A multirotor's three arm tubes lie between two flat plates, and each tube is held at two places, from above and from below. Design the piece that fills the space between tube and plate. Measured from the tube's axis, the plate's face is 18 mm away; M3 bolts through both plates pass 19.5 mm to each side, and the plate, at least 2 mm thick, has 3 mm locating holes 11 mm to each side. The tube is 30 mm in diameter with a 1 mm wall, and has a 4 mm hole facing the plate at the middle of each holding place. Along the tube 11 mm are free. Thrust at the arm's end presses up to 374 N into one piece; the tube must neither turn nor slide. 6,000 are needed a year.

Thousands of identical pieces with a curved seat call for injection moulding, in glass-filled nylon. The shape is symmetrical, so one moulding serves above and below the tube.

A 2.5 mm shell, 10 mm wide, lies on the tube: 374 N over 30 x 10 mm is only 1.2 MPa. Two 7.5 mm posts take the bolts' clamping force from the plate, and a 3 mm web joins them to the shell. Each half stops 0.2 mm short of the tube's middle, so a pair closes on the tube before its own faces meet.

A 3.8 mm peg, 1 mm high, fills the tube's wall without standing into the bore, and stops turning and sliding. Two 2.8 mm pegs on the foot, 1.6 mm high, place the piece on the plate and stay within its thickness. Walls have 1 degree of draft. The bolt holes are cored with 0.6 degrees and narrow to 3.4 mm at the foot.

The model, in FreeCAD:

```python
"""Arm clamp."""

import math
import FreeCAD as App
import Part
from FreeCAD import Vector

BAY = 36  # between the centre plates
DRAFT, PIN_DRAFT = 1, 0.6  # of walls, and of cored holes
LEAD = 0.4  # lead-in chamfers
BLEND = 1  # the corners between web and posts have half this radius
CLAMP_GAP = 0.2  # each half of a clamp stops short of the tube's middle
CLEAR = {2.5: 2.8, 3: 3.4}  # clearance holes
PEG_D = 3.8
PEG_HIGH = 1
FOOT_PEG_D = 2.8
FOOT_PEG_HIGH = 1.6
FOOT_BOSS_D = 4
ARM_D = 30
CLAMP_WIDTH, CLAMP_BOLT, CLAMP_POST, CLAMP_WALL, CLAMP_PEG = 10, 19.5, 7.5, 2.5, 11
WEB = 3  # thickness, before draft
Z = Vector(0, 0, 1)


def tan(degrees):
    return math.tan(math.radians(degrees))


def turned(profile):
    """A body of revolution about z through (radius, z) corners."""
    points = [Vector(r, 0, z) for r, z in profile]
    face = Part.Face(Part.makePolygon(points + points[:1]))
    return face.revolve(Vector(), Z, 360)


def tube(radius, length):
    """A cylinder along x, centred on the origin."""
    cylinder = Part.makeCylinder(radius, length, Vector(0, 0, -length / 2))
    return cylinder.rotated(Vector(), Vector(0, 1, 0), 90)


def plan(bolt, post, inset, z):
    """Outline of the web and its two posts at height z, with blended corners, drawn in by inset."""
    web = WEB / 2 - inset
    radius = post / 2 - inset
    blend = BLEND / 2 + inset
    reach = (post + BLEND) / 2
    x = (WEB + BLEND) / 2  # centre of a blend
    dy = math.sqrt(reach**2 - x**2)
    y = bolt - dy
    half_turn = math.atan2(dy, x) / 2

    start = (web, y)
    middle = (x - blend * math.cos(half_turn), y + blend * math.sin(half_turn))
    touch = (x * radius / reach, bolt - dy * radius / reach)

    edges = []
    for s in (1, -1):
        def at(point, side=1):
            return Vector(s * side * point[0], s * point[1], z)

        edges += [
            Part.Arc(at(start), at(middle), at(touch)).toShape(),
            Part.Arc(at(touch), at((0, bolt + radius)), at(touch, -1)).toShape(),
            Part.Arc(at(touch, -1), at(middle, -1), at(start, -1)).toShape(),
            Part.LineSegment(at(start, -1), Vector(-s * web, -s * y, z)).toShape(),
        ]
    return Part.Wire(edges)


def saddle(diameter, wall, width, height, bolt, post, screw):
    """Half a clamp, above a tube along x: a shell on the tube, two bolt posts and a web up to its foot."""
    low, high = width / 2, width / 2 - diameter * tan(DRAFT)
    corners = [
        Vector(-low, -diameter, CLAMP_GAP),
        Vector(low, -diameter, CLAMP_GAP),
        Vector(high, -diameter, CLAMP_GAP + diameter),
        Vector(-high, -diameter, CLAMP_GAP + diameter),
    ]
    slab = Part.Face(Part.makePolygon(corners + corners[:1])).extrude(Vector(0, 2 * diameter, 0))
    shell = slab.common(tube(diameter / 2 + wall, 2 * width))

    rise = height - CLAMP_GAP
    posts = Part.makeLoft(
        [plan(bolt, post, 0, CLAMP_GAP), plan(bolt, post, rise * tan(DRAFT), height)], True, True
    )
    half = shell.fuse(posts).removeSplitter()
    for y in (bolt, -bolt):
        half = half.cut(Part.makeCone(
            CLEAR[screw] / 2 + height * tan(PIN_DRAFT), CLEAR[screw] / 2, rise, Vector(0, y, CLAMP_GAP)
        ))
    return half.cut(tube(diameter / 2, 2 * width))


def foot_peg():
    radius = FOOT_PEG_D / 2
    return turned([(0, 0), (radius, 0), (radius, FOOT_PEG_HIGH - LEAD), (radius - LEAD, FOOT_PEG_HIGH), (0, FOOT_PEG_HIGH)])


clamp = saddle(ARM_D, CLAMP_WALL, CLAMP_WIDTH, BAY / 2, CLAMP_BOLT, CLAMP_POST, 3)

# The seam of each boss lies inside the web
boss = Part.makeCone(
    FOOT_BOSS_D / 2 + ARM_D / 2 * tan(DRAFT), FOOT_BOSS_D / 2, ARM_D / 2, Vector(0, 0, -ARM_D / 2)
).rotated(Vector(), Z, 90)
feet = []
for y in (CLAMP_PEG, -CLAMP_PEG):
    place = Vector(0, y, BAY / 2)
    feet += [boss.translated(place), foot_peg().translated(place)]
clamp = clamp.multiFuse(feet).removeSplitter()
clamp = clamp.cut(tube(ARM_D / 2, 2 * CLAMP_WIDTH))

peg = Part.makeCylinder(PEG_D / 2, PEG_HIGH + CLAMP_WALL / 2, Vector(0, 0, ARM_D / 2 - PEG_HIGH))
result = clamp.fuse(peg)
Part.show(result)
```
